Exhaust from our vacuum pump leaves the oil case through two 8 mm vents and brings splashed oil with it. Design the chamber above them. It should catch the drops, let them run back through the same vents and release the gas upwards through a single outlet.

It stands on a flat gasket on the case's roof. From the centre of that seat, the vents lie 15 mm to the left and right, and two M4 threads lie 17.5 mm to the front and rear. The seat is 49 mm in diameter, and a neighbouring flange comes within 24.5 mm of the centre. The pump's height limit leaves 59 mm above the gasket.

The flow is at most about 0.61 L/s of air and water vapour, close to atmospheric pressure. Gas and oil can reach about 80 °C. No filter element is wanted. We need 3,000 a year.

Drops can be separated by slowing the gas and making it turn. A tube hangs 16 mm below the roof, and its 22 mm outside lies just within the two vents. Rising gas passes beside the tube, strikes the roof and turns down to reach the tube's mouth. The oil stays on the roof and walls and drains to the vents.

In the vents the gas moves at 610,000 / 100 = 6 m/s. Round the tube it has about 990 mm², so it slows to 0.6 m/s. Fine mist will still pass.

The chamber is 48 mm in diameter, the most that clears the flange, and 38 mm high. The same tube carries on 18 mm above the roof as the outlet.

It is injection moulded in polypropylene, with walls of 1.2 to 2 mm and draft. Its swelling in hot oil is to be tested. Two pillars inside surround the long screws and keep their holes apart from the gas. Only where they join the outer wall is the plastic thicker, up to 3.9 mm, and the outside may sink a little there.

CAD program (OpenSCAD, mm):

```openscad
// Separator. Gas from the vents strikes the roof, sheds its oil, and turns down to reach the dip tube.

$fn = 96;

step = 17.5;
SEPARATOR_D = 48;
SEPARATOR_H = 38;
SPOUT_D = 22;
SPOUT_H = 18;
PLASTIC_WALL = 2;
eps = 0.01;

// Arc of radius r that rounds the corner p between its neighbours a and b.
function arc(a, p, b, r, n = 16) =
    let (
        u = (a - p) / norm(a - p),
        v = (b - p) / norm(b - p),
        half = acos(u * v) / 2,
        c = p + (u + v) / norm(u + v) * r / sin(half),
        s = p + u * r / tan(half) - c,
        e = p + v * r / tan(half) - c,
        start = atan2(s[1], s[0]),
        sweep = (atan2(e[1], e[0]) - start + 540) % 360 - 180
    )
    [for (i = [0 : n]) c + r * [cos(start + sweep * i / n), sin(start + sweep * i / n)]];

// Each point is [radius, height, fillet].
function rounded(points) =
    let (n = len(points), xy = [for (p = points) [p[0], p[1]]])
    [for (i = [0 : n - 1])
        each points[i][2] == 0
            ? [xy[i]]
            : arc(xy[(i + n - 1) % n], xy[i], xy[(i + 1) % n], points[i][2])];

module body() {
    rotate_extrude()
        polygon(rounded([
            [0, 0, 0],
            [SEPARATOR_D / 2, 0, 0],
            [SEPARATOR_D / 2 - 0.7, SEPARATOR_H, 2],
            [SPOUT_D / 2, SEPARATOR_H, 0.8],
            [SPOUT_D / 2 - 0.25, SEPARATOR_H + SPOUT_H, 0],
            [0, SEPARATOR_H + SPOUT_H, 0]
        ]));
}

module screw_bosses() {
    for (side = [-1, 1])
        hull()
            for (x = [step, step + 8])
                translate([side * x, 0, -2 * eps])
                    cylinder(h = SEPARATOR_H, r1 = 3.8, r2 = 3.8 + SEPARATOR_H * tan(0.6));
}

// The room surrounds the lower end of the spout.
module room() {
    difference() {
        rotate_extrude()
            polygon(rounded([
                [0, -eps, 0],
                [SEPARATOR_D / 2 - PLASTIC_WALL, -eps, 0],
                [SEPARATOR_D / 2 - PLASTIC_WALL, 0, 0],
                [SEPARATOR_D / 2 - PLASTIC_WALL - 0.7, SEPARATOR_H - PLASTIC_WALL, 0.6],
                [SPOUT_D / 2 - 0.25 * PLASTIC_WALL / SPOUT_H, SEPARATOR_H - PLASTIC_WALL, 0.8],
                [SPOUT_D / 2 - 0.25, SEPARATOR_H - SPOUT_H, 0],
                [0, SEPARATOR_H - SPOUT_H, 0]
            ]));
        screw_bosses();
    }
}

module spout_bore() {
    rotate_extrude()
        polygon([
            [0, SEPARATOR_H - SPOUT_H - eps],
            [SPOUT_D / 2 - 1.75, SEPARATOR_H - SPOUT_H - eps],
            [SPOUT_D / 2 - PLASTIC_WALL, SEPARATOR_H],
            [SPOUT_D / 2 - 1.75, SEPARATOR_H + SPOUT_H + eps],
            [0, SEPARATOR_H + SPOUT_H + eps]
        ]);
}

module screw_holes() {
    for (side = [-1, 1])
        translate([side * step, 0, -eps])
            cylinder(h = SEPARATOR_H + 2 * eps, r1 = 2.6, r2 = 2.25);
}

difference() {
    body();
    room();
    spout_bore();
    screw_holes();
}
```
